- Closes the hot air path of an incubator: above the fans, behind the heater and below it. It also carries the heater.
- Datum: the bottom edge of the partition in front, at its rear face. The partition is 387 mm high; its return slots lie between 40 and 156 mm.
- Side walls: 535 mm apart, with M4 nuts 50 mm behind the datum at heights of 71 and 351 mm.
- Heater: a looped 8.5 mm tube whose plane is 20 mm ahead of its gland seats. Two M14 glands, 330 mm apart, at 311 mm height. The loops reach down to 53 mm.
- A cut-out with two M3 screws 24 mm apart must feel the air near the fans. These are two, 80 mm square, on the partition, centred at 339 mm height and 90 mm either side of the middle.
- A duct's roof strip, 132 mm ahead of the datum, needs support 12 mm above the ceiling's underside at the centre and ±230 mm. The strip's own underside is at 404 mm height there and falls 2.2° to the rear, and the ceiling runs parallel to it.
- Tube at 530 °C, air over 100 °C. Must come out for heater repairs.
- 1,500 a year.

Ceiling, back and floor are one bent sheet of 1 mm stainless, so hot air meets no joint between them and the insulation can go on outside.

The back stands 39 mm behind the partition. That puts the heater's loops midway, about 15 mm from steel on either side. The floor is at 37 mm, just under the lowest return slot, and ends in a 12 mm lip that lies against the partition.

Side flanges 18 mm wide turn rearwards and take four M4 screws into the walls, so the bulkhead comes out with the heater on it. The ceiling widens to 534 mm ahead of its bend to close the gap at the walls. Three 7.1 mm holes there take pressed-in standoffs for the duct.

The floor widens between its bends too: at 530 mm it would leave a slit of up to 2.5 mm at each wall, 39 mm long, for hot air to leak through. It is 532 mm wide where the partition's own side flanges, 1 mm thick, reach 18 mm back along the walls, and 534 mm behind them, which leaves 0.5 mm a side. The 6 mm reliefs beside the bends stay open, and hot air leaks out there; they must be filled with silicone for 250 °C when the bulkhead is fitted, and the beads cut for a heater repair.

The glands get 14.5 mm holes. The cut-out's nuts sit at 351 mm, level with the fans. The blank is laser cut, bent, and drilled where nuts and standoffs are pressed in.

CAD program (build123d, mm):

```python
"""Bulkhead. Ceiling of the whole air path, and back and floor of the heater shaft; the floor's lip lies on the partition.

x runs across, y to the rear and z up, from the shaker's own origin; the brief's datum lies at y = 273, z = 119.
"""

from build123d import *

SIDES = (-1, 1)  # left, right
CUT = Mode.SUBTRACT
LOOSE = {4: 5.2, 5: 6.6}  # clearance holes across bends
CLINCH = {3: 4.2, 4: 5.4, 5: 6.4}  # holes for self-clinching nuts, of the hardened grade that goes into stainless
KNEE = (30, 203)
BROW = (127, 525)
NAPE = (362, 516)
WALL_X = 267.5
LINER_T, LINER_R, FLANGE = 1, 1.5, 18
DUCT_SCREW_Y = 141
DUCT_SCREW_X = (-230, 0, 230)
PARTITION_Y = 272
BULKHEAD_Y, BULKHEAD_Z, BULKHEAD_SCREWS, CEILING = 312, 156, [(323, 190), (323, 470)], 13  # the ceiling lies so far under the roof
HEATER_PITCH = 110
HEATER_Z = 430
CUTOUT_Z, CUTOUT_PITCH = 470, 24


def way(a, b):
    return (Vector(b) - Vector(a)).normalized()


def left(v):
    return Vector(-v.Y, v.X)


def shifted(path, d):
    """The polyline that runs d to the left of path."""
    normals = [left(way(a, b)) for a, b in zip(path, path[1:])]
    return [Vector(p) + (m + n) * (d / (1 + m.dot(n))) for p, m, n in zip(path, normals[:1] + normals, normals + normals[-1:])]


def on_line(a, b, y=None, z=None, off=0):
    """The point at y or z of the line that runs off to the left of a-b."""
    a, b = shifted([a, b], off)
    return a + (b - a) * ((y - a.X) / (b.X - a.X) if z is None else (z - a.Y) / (b.Y - a.Y))


def edge(down, ahead):
    """A point measured from the top of the wall's front edge."""
    return Vector(BROW) + way(BROW, KNEE) * down - left(way(BROW, KNEE)) * ahead


def roof(y, under=0):
    return on_line(BROW, NAPE, y=y, off=-under)


def across(x, p, facing=1):
    """A place at a side-view point, with z along +x or -x."""
    p = Vector(p)
    return Plane((x, p.X, p.Y), (0, facing, 0), (facing, 0, 0)).location


def upon(x, p, normal):
    """A place at a side-view point, with z along a side-view normal."""
    p, normal = Vector(p), Vector(normal)
    return Plane((x, p.X, p.Y), (1, 0, 0), (0, normal.X, normal.Y)).location


def ring(diameter, count, start=0):
    return [Rot(0, 0, start + 360 * k / count) * Pos(diameter / 2, 0) for k in range(count)]


ROOF_UP = left(way(BROW, NAPE))
CUTOUT_AT = upon(0, (BULKHEAD_Y + LINER_T, CUTOUT_Z), (1, 0))
GLANDS = [upon(s * 1.5 * HEATER_PITCH, (BULKHEAD_Y, HEATER_Z), (1, 0)) for s in SIDES]
ROOF_AT = upon(0, roof(DUCT_SCREW_Y), ROOF_UP)
DUCT_SCREWS = [ROOF_AT * Pos(x, 0) for x in DUCT_SCREW_X]


def outline(points, mode=Mode.ADD):
    add(Face(Wire.make_polygon([Vector(p) for p in points])), mode=mode)


def round_at(sketch, points, radius):
    fillet([sketch.vertices().sort_by_distance(Vector(p))[0] for p in points], radius)


def rod(d, z0, z1, mode=Mode.ADD):
    with Locations((0, 0, (z0 + z1) / 2)):
        Cylinder(d / 2, abs(z1 - z0), mode=mode)


def holes(places, d, depth=4):
    with Locations(*places):
        rod(d, -depth, depth, CUT)


def band(path, t, r):
    """The section of a bent sheet that lies to the left of path; r is the inside radius."""
    other = shifted(path, t)
    with BuildSketch() as section:
        outline([*path, *reversed(other)])
        for k in range(1, len(path) - 1):
            turns_left = left(way(path[k - 1], path[k])).dot(way(path[k], path[k + 1])) > 0
            round_at(section, [path[k]], r + t * turns_left)
            round_at(section, [other[k]], r + t * (not turns_left))
    return section.sketch


def flange(a, b, out, up, t, r, height, wing=0):
    """A square bend that starts at the edge a-b of a sheet's inner face; wings lengthen the leg toward the corners."""
    a, b = Vector(a), Vector(b)
    with BuildPart() as leg:
        plane = Plane((a + b) / 2, out, Vector(out).cross(Vector(up)))
        with BuildSketch(plane):
            with Locations((0, r)):
                Circle(r + t)
                Circle(r, mode=CUT)
                Rectangle(r + t, r + t, align=(Align.MIN, Align.MAX), mode=Mode.INTERSECT)
        extrude(amount=(b - a).length / 2, both=True)
        with BuildSketch(plane):
            with Locations((r, r)):
                Rectangle(t, height - r, align=Align.MIN)
        extrude(amount=(b - a).length / 2 + wing, both=True)
    return leg.part


def side_flanges(a, b):
    """Both flanges of a liner panel, along its inner face from a to b in the side view; they rise to the left of a-b."""
    a, b, up, x = Vector(a), Vector(b), left(way(a, b)), WALL_X - LINER_T - LINER_R
    return [flange((s * x, a.X, a.Y), (s * x, b.X, b.Y), (s, 0, 0), (0, up.X, up.Y), LINER_T, LINER_R, FLANGE) for s in SIDES]


def lifted(places, z):
    return [p * Pos(0, 0, z) for p in places]


front, top, rear = roof(edge(CEILING, 0).X, CEILING), roof(BULKHEAD_Y, CEILING), BULKHEAD_Y + LINER_T
with BuildPart() as bulkhead:
    with BuildSketch(Plane.YZ):
        add(band([front, top, (BULKHEAD_Y, BULKHEAD_Z), *((PARTITION_Y + LINER_T, BULKHEAD_Z - down) for down in (0, 12))], LINER_T, LINER_R))
    extrude(amount=WALL_X - LINER_T - LINER_R, both=True)
    with Locations(upon(0, front, ROOF_UP)):  # ahead of its bend the ceiling reaches the walls
        Box(2 * WALL_X - 1, (top - front).length - 6, LINER_T, align=(Align.CENTER, Align.MIN, Align.MIN))
    for y, gap in ((PARTITION_Y + LINER_T + 6, LINER_T + 0.5), (PARTITION_Y + LINER_T + FLANGE + 1, 0.5)):  # the floor first fits between the partition's flanges, then reaches the walls behind them
        with Locations((0, y, BULKHEAD_Z)):
            Box(2 * (WALL_X - gap), BULKHEAD_Y - 6 - y, LINER_T, align=(Align.CENTER, Align.MIN, Align.MAX))
    add(side_flanges((rear, top.Y - 6), (rear, BULKHEAD_Z + 6)))
    holes(lifted(DUCT_SCREWS, -CEILING), 7.1)
    holes([across(s * WALL_X, p) for s in SIDES for p in BULKHEAD_SCREWS], LOOSE[4])
    holes(GLANDS, 14.5)
    holes([CUTOUT_AT * p for p in ring(CUTOUT_PITCH, 2)], CLINCH[3])

result = bulkhead.part
```
